Two steel connector panels close the front of a cable box on a robot in a dusty hall. Each needs a seal between panel and box.

- Yearly need: 400.
- The panel is 276 x 160 with corners of radius 14, and at least 3 thick.
- The box's window behind it is 254 x 126 with corners of radius 10, on the same centre. The seal must not reach into it.
- Six M4 screws pull the panel down, at x -120, 0 and 120 and y ±72 from the centre. They pass through the seal.
- The panel comes off for service, and the seal is used again.
- 5 to 40 °C, with dust and now and then a wet cloth.

A seal that is opened and closed again calls for a rubber that recovers. EPDM does, and it stands up to damp and ageing. It must be soft closed-cell sponge, not solid sheet. Solid rubber keeps its volume: pressed from 2 mm to 1.6, a strip 16 wide would spread to 20, which is 2 mm each way and so 1 mm into the window. It would also bow the panel between the screws. Sponge gives way in its cells instead. A flat ring cut from sheet needs only a simple knife.

The outside follows the panel, so a badly laid gasket shows at once. The opening is 256 x 128, which keeps the edge 1 mm back from the window all round.

That leaves a rim 10 wide at the sides and 16 at top and bottom. The screws run through the middle of the wide strips, where their 4.5 mm holes keep 5.75 mm of rubber on either side.

The sheet is 2 mm thick and is screwed down to about 1.6. The 0.4 mm of squeeze takes up unevenness in sheet and panel between screws 120 mm apart along top and bottom, and 144 mm apart up the sides. Soft sponge doesn't stop the screws, so they are turned a little over half a turn from first touch: 0.4 mm at the M4's pitch of 0.7.

The part in build123d (millimetres):

```python
"""Panel gasket."""

from build123d import *

CLEAR = {3: 3.4, 4: 4.5, 5: 5.5, 6: 6.6, 8: 9, 10: 11, 12: 13.5, 16: 17.5, 24: 26}
PANEL_GASKET = 2
PANEL_W = 276
PANEL_H = 160
PANEL_SCREWS = [(x, y) for x in (-120, 0, 120) for y in (-72, 72)]


def panel(holes):
    with BuildSketch() as outline:
        RectangleRounded(PANEL_W, PANEL_H, 14)
        for points, d in holes:
            with Locations(*points):
                Circle(d / 2, mode=Mode.SUBTRACT)
    return outline.sketch


with BuildPart() as gasket:
    with BuildSketch():
        add(panel([(PANEL_SCREWS, CLEAR[4])]))
        RectangleRounded(PANEL_W - 20, PANEL_H - 32, 10, mode=Mode.SUBTRACT)
    extrude(amount=PANEL_GASKET)

result = gasket.part
```
